The moving jaw of a carton clamp hangs from this plate, which runs under an arm on four rail blocks. The two rails are 80 mm apart; each block is 74 mm long, with four M5 threads, 6 mm deep, on 36 x 32 mm. Measured back from the jaw's gripping face, the jaw's foot has M8 holes at 53 and 100 mm, 40 mm to each side of the centre. A drive bracket is bolted to one side edge, 72 mm from the centre, with M10 screws at 39, 76 and 114 mm. The clamp pulls with 1400 N, 105 mm above the plate's underside and 130 mm to that side, and the carton pushes back about 210 mm below it. When shut, the opposite plate comes 2 mm short of the jaw's face. Thirty a year are needed, as light as practical.

The pull and the carton's push are 315 mm apart, which makes 440 N m. I set the blocks as close as their length allows, 75 mm apart at 39 and 114 mm, to keep the plate short. Each then takes 440 / 0.075 / 2 = 2.9 kN, and its four M5 screws 0.7 kN each. The pull's offset adds 1.2 kN sideways.

The plate is milled 6061, 139 x 144 x 25 mm. It starts 2 mm behind the jaw's face, so 4 mm remain to the opposite plate when the clamp is shut.

The 25 mm thickness is for the M10 threads in the side edge, which lie 15 mm above the underside. They are spaced to pass between the block screws.

Those screws are sunk 18.5 mm from below. That leaves 6.5 mm under their heads, so an M5 x 12 enters the block by 5.5 mm and does not bottom. The jaw's M8 threads go right through.

The model, in FreeCAD:

```python
"""Jaw slide."""

import math

import FreeCAD as App
import Part
from FreeCAD import Vector

RAIL_20 = dict(bx=36, by=32)
SLOT = dict(module=40)  # 40 series, slot 8
HEAD = dict(w=144, t=25, r=6, edge=15, sink=18.5, jaw=(53, 100))
JAW_SLIDE = dict(ends=(2, 141), blocks=(39, 114), side=(39, 76, 114))  # outward from the jaw's face
PITCH = {4: 0.7, 5: 0.8, 6: 1, 8: 1.25, 10: 1.5, 12: 1.75, 16: 2}
TAP_DRILL = {4: 3.3, 5: 4.2, 6: 5, 8: 6.8, 10: 8.5, 12: 10.2, 16: 14}
CLEAR = {4: 4.5, 5: 5.5, 6: 6.6, 8: 9, 10: 11, 12: 13.5, 16: 17.5}
CAP_HEAD = {4: 7, 5: 8.5, 6: 10, 8: 13, 10: 16}
Y, Z = Vector(0, 1, 0), Vector(0, 0, 1)


def grid(dx, dy, x=0, y=0):
    """The corners of a rectangle about (x, y)."""
    return [(x + i * dx / 2, y + j * dy / 2) for i in (-1, 1) for j in (-1, 1)]


JAW_SLIDE["screws"] = [
    p
    for x in JAW_SLIDE["blocks"]
    for s in (-1, 1)
    for p in grid(RAIL_20["bx"], RAIL_20["by"], x, s * SLOT["module"])
]
JAW_SCREWS = [(x, s * SLOT["module"]) for x in HEAD["jaw"] for s in (-1, 1)]


def holes(points, into, d, depth):
    return [Part.makeCylinder(d / 2, depth, Vector(*p), into) for p in points]


def tapped(points, into, m, depth):
    """Blind threads, drilled three pitches deeper."""
    return holes(points, into, m, depth) + holes(points, into, TAP_DRILL[m], depth + 3 * PITCH[m])


def counterbored(points, into, m, sink, depth):
    return holes(points, into, CLEAR[m], depth) + holes(points, into, math.ceil(CAP_HEAD[m] + 1), sink)


def jaw_plate_body(plate, side):
    """A plate under four rail blocks. x runs outward from the jaw's face; the bracket sits on the given side."""
    start, end = plate["ends"]
    body = Part.makeBox(end - start, HEAD["w"], HEAD["t"], Vector(start, -HEAD["w"] / 2, 0))
    corners = [e for e in body.Edges if abs(e.BoundBox.ZLength - HEAD["t"]) < 0.01]
    body = body.makeFillet(HEAD["r"], corners)

    cuts = counterbored([(x, y, 0) for x, y in plate["screws"]], Z, 5, HEAD["sink"], HEAD["t"])
    cuts += holes([(x, y, HEAD["t"]) for x, y in JAW_SCREWS], -Z, 8, HEAD["t"])
    cuts += tapped([(x, side * HEAD["w"] / 2, HEAD["edge"]) for x in plate["side"]], Y * -side, 10, 18)
    return body.cut(cuts)


result = jaw_plate_body(JAW_SLIDE, -1)
Part.show(result)
```
